A bright frame is wanted round the right eye of a toy robot, 200,000 a year, on a curved plastic face that falls away steeply toward the ear. Measured from the head's centre line and the ear axis, the face has a recess 1.05 mm deep that spans 4 to 19.6 mm sideways and from 5 mm below to 22.2 mm above, and a smoked lens, standing 0.2 mm proud of the face, fills its middle from 6.3 to 17.1 mm and from 2.3 mm below to 20.1 mm above. The frame is small enough to be swallowed, so it must stay on when picked at or dropped, and the toy standard pulls with 90 N on whatever can be gripped; the inside of the face is open during assembly.

The best defence against a pull is to offer no grip. The rim fills the recess and stands only 0.45 mm proud, just above the lens, with 0.1 mm between the two. The band is roughly 2 to 3 mm wide and follows the face's curve on both sides.

Two pegs of about 1.3 mm, one near the top and one near the bottom, pass through the face. Heat spreads their ends into heads 2.4 mm across. That locates and holds the rim in one step, where glue could smear onto the lens. If something did grip it midway between the pegs, 90 N over the two would give 90/2.65 = 34 MPa, close to what ABS bears. But both pegs stand near the nose, 7.5 mm from the centre line. Gripped at its ear side, 18 mm out, the rim would tip on its inner edge at 4 mm and load them 14/3.5 = 4 times as much, 136 MPa, and they would break. So the rim stays on only if nothing gets hold of it there, and this needs a test; if something does, its ear side must be cemented into the recess as well.

ABS moulds, stakes and paints well, and silver paint gives the bright finish. Toward the ear the underside is bevelled, because a straight-sided rim would end there in a feather edge.

The part in build123d (millimetres):

```python
"""Right eye rim, with its pegs staked; for the mould, set staked to False.

Origin on the head's centre line and the ear axis, at the seam behind the face; X toward the robot's left, Y up, Z out of the face.
The sizes are those of the left eye, which is mirrored at the end.
"""

import math
from bisect import bisect
from functools import cache
from itertools import accumulate
from build123d import *

DRAFT, CORE_DRAFT = 1, 2  # of a post, unless it is given another (the pegs have 0.5); of the head's sides
PLAY = 0.1
HEAD_HALF = 21.9
CROWN = 28.2
CHIN = -22.9
FACE_DEPTH = 25
TEMPLE_Y, NOSE_Y = 10, 4  # where the head is widest and deepest
EYE = [(4, -1.3), (5.2, -4), (8.5, -5), (13, -4.2), (16.8, -1), (19.1, 4.5), (19.6, 10.5), (18.4, 16.3), (14.4, 20.6), (9, 22.2), (6.2, 21.4), (5.2, 18.5), (4.7, 9)]
LENS = [(6.3, 0.5), (7.3, -1.6), (9.7, -2.3), (12.7, -1.5), (15.2, 1), (16.8, 5.2), (17.1, 10.3), (16.1, 15.2), (13.2, 18.8), (9.6, 20.1), (7.9, 19.4), (7.2, 17), (6.7, 9)]
EYE_SEAT = 0.55  # this and the next two are measured from head_skin; the face round the eye stands 0.5 mm over that
RIM_BEVEL = 0.2
RIM_PROUD = 0.95
PUPIL = (10.2, 5.7)
RIM_PEGS = [(7.4, -3.3, 21.7), (7.6, 20.8, 13.6)]
PEG_D = 1.3
PEG_HEAD = (2.4, 0.6)


def arch(y, x0, x1, high, n):
    """Half section at y, from x0 to x1 on the parting plane. n: 2 is an ellipse, 6 nearly square. Its sides lean in by the draft."""
    middle, half = (x0 + x1) / 2, (x1 - x0) / 2
    lean = min(math.tan(math.radians(CORE_DRAFT)) * high, half / 2)
    fine = []
    for k in range(401):
        turn = k * math.pi / 400
        rise = math.sin(turn) ** (2 / n) if 0 < k < 400 else 0
        fine.append(Vector(middle + (half - lean * rise) * math.copysign(abs(math.cos(turn)) ** (2 / n), math.cos(turn)), y, high * rise))
    run = [0, *accumulate((b - a).length for a, b in zip(fine, fine[1:]))]
    spots = [(bisect(run, s := run[-1] * k / 16) - 1, s) for k in range(1, 16)]
    points = [fine[0], *(fine[i] + (fine[i + 1] - fine[i]) * ((s - run[i]) / (run[i + 1] - run[i])) for i, s in spots), fine[-1]]
    ways = [Vector(-lean, 0, way * high).normalized() * (run[-1] / 16) for way in (1, -1)]
    return Edge.make_spline(points, ways, parameters=list(range(17)), scale=False)


def even(rows, count):
    """Rows at even steps, on curves that pass through the given ones and never overshoot them."""
    steps = [math.hypot(b[0] - a[0], max(abs(v - u) for u, v in zip(a[1:4], b[1:4]))) for a, b in zip(rows, rows[1:])]
    rates = [[(v - u) / h for u, v in zip(a, b)] for a, b, h in zip(rows, rows[1:], steps)]
    slopes = [rates[0], *([2 * p * q / (p + q) if p * q > 0 else 0 for p, q in zip(a, b)] for a, b in zip(rates, rates[1:])), rates[-1]]
    out = []
    for i in range(count):
        s, k = i * sum(steps) / (count - 1), 0
        while k < len(steps) - 1 and s > steps[k]:
            s, k = s - steps[k], k + 1
        t, h = s / steps[k], steps[k]
        out.append([(1 + 2 * t) * (1 - t) ** 2 * a + t * (1 - t) ** 2 * h * p + t * t * (3 - 2 * t) * b + t * t * (t - 1) * h * q
                    for a, b, p, q in zip(rows[k], rows[k + 1], slopes[k], slopes[k + 1])])
    return out


def sunk(rows, depth):
    """The rows of the surface that lies depth under theirs (over it, if negative): the path of a ball rolled along them."""
    fine, out = even(rows, 600), []
    low, high, way = fine[0][0], fine[-1][0], math.copysign(1, depth)
    for row in fine[::10] + fine[-1:]:
        y = low + depth + (row[0] - low) * (high - low - 2 * depth) / (high - low)
        near = [(r, math.sqrt(max(depth ** 2 - (r[0] - y) ** 2, 0))) for r in fine if abs(r[0] - y) <= abs(depth) + 1e-9]
        sizes = [out_way * way * min(out_way * way * r[i] - reach for r, reach in near) for i, out_way in ((1, -1), (2, 1), (3, 1))]
        out.append([y, *sizes, row[4]])
    return out


@cache
def body(rows, depth=0, count=22):
    """A smooth half body on the parting plane, lofted through rows (y, x0, x1, height, n) or (y, half width, height, n)."""
    rows = [r if len(r) == 5 else (r[0], -r[1], *r[1:]) for r in rows]
    sections = [Wire([arch(*r)]) for r in even(sunk(rows, depth) if depth else rows, count)]
    skin = Shell.make_loft(sections).face()
    ends = [e for e in skin.edges() if e.bounding_box().size.Y < 0.01]
    sides = [e for e in skin.edges() if e not in ends]
    chords = [Edge.make_line(e @ 0, e @ 1) for e in ends]
    return Solid(Shell([skin, Face(Wire(sides + chords)), *(Face(Wire(pair)) for pair in zip(ends, chords))]))


def post(at, d, z0, z1, draft=DRAFT):
    """A round boss or core pin: d across at its tip z0, and wider by the draft toward its root z1."""
    grow = abs(z1 - z0) * math.tan(math.radians(draft))
    return Solid.make_cone(d / 2, d / 2 + grow, abs(z1 - z0), Plane((*at, z0), z_dir=(0, 0, z1 - z0)))


def outline(points, grow=0):
    """A closed smooth outline through the points, moved outward by grow."""
    curve = Edge.make_spline([(*p, 0) for p in points], periodic=True)
    if grow:
        spots = [curve.param_at_point((*p, 0)) for p in points]
        curve = Edge.make_spline([curve @ t + (curve % t).cross(Vector(0, 0, grow)) for t in spots], periodic=True)
    return Face(Wire([curve]))


def on_skin(skin, at):
    """The point of a half body's skin over a place on the parting plane, and the normal there."""
    x, y, *_ = at
    return max(skin.faces(), key=lambda face: face.area).find_intersection_points(Axis((x, y, 0), (0, 0, 1)))[0]


def extrude_up(shape, taper=0, high=30):
    with BuildPart() as prism:
        extrude(Pos(0, 0, -1) * shape, high, dir=(0, 0, 1), taper=taper)
    return prism.part


def head_skin(deep, depth=0):
    """Half of the head, deep from the seam: a round crown over a squarer jaw."""
    def fullness(y, widest, above, below):
        power, reach = (above, CROWN - widest) if y > widest else (below, CHIN - widest)
        return (1 - abs((y - widest) / reach) ** power) ** (1 / power)
    levels = [(CROWN + CHIN) / 2 - (CROWN - CHIN) / 2 * math.cos(math.radians(a)) for a in (1, 2.5, 5, *range(9, 175, 6), 176)]
    return body(tuple((y, HEAD_HALF * fullness(y, TEMPLE_Y, 2.4, 3.8), deep * fullness(y, NOSE_Y, 2.2, 3), 2.9) for y in levels), depth, 30)


def eye_cone():
    """Bevels the underside of the rim, which would end in a feather edge where the face is steep."""
    apex, edge = Vector(*PUPIL, 0), outline(EYE).edge()
    rays = [on_skin(head_skin(FACE_DEPTH, -RIM_BEVEL), edge @ (k / 36))[0] - apex for k in range(36)]
    return Solid.make_loft([Wire([Edge.make_spline([apex + ray * (z / ray.Z) for ray in rays], periodic=True, parameters=list(range(37)))]) for z in (10, 28)], ruled=True)


def eye_peg(at, staked):
    """From inside an eye piece through the face. As moulded it stands 1.6 diameters proud of its seat; staking spreads that into the head."""
    (x, y, seat), (head, high) = at, PEG_HEAD
    root = on_skin(head_skin(FACE_DEPTH), at)[0].Z
    if staked:
        return post((x, y), PEG_D, seat - high, root, 0.5) + post((x, y), head, seat - high, seat)
    return post((x, y), PEG_D - 0.03, seat - high * (head / PEG_D) ** 2, root, 0.5)


@cache
def make_left_eye_rim(staked=True):
    with BuildPart() as rim:
        add(extrude_up(outline(EYE)) - extrude_up(outline(LENS, PLAY)))
        add(head_skin(FACE_DEPTH, -RIM_PROUD), mode=Mode.INTERSECT)
        add(head_skin(FACE_DEPTH, EYE_SEAT - 0.03), mode=Mode.SUBTRACT)
        add(eye_cone(), mode=Mode.INTERSECT)
        chamfer(rim.edges().filter_by(lambda edge: edge.is_closed).sort_by(lambda edge: edge.bounding_box().min.Z)[-1], 0.4)
        add([eye_peg(at, staked) for at in RIM_PEGS])
    return rim.part


staked = True

with BuildPart() as rim:
    mirror(make_left_eye_rim(staked), Plane.YZ)

result = rim.part
```
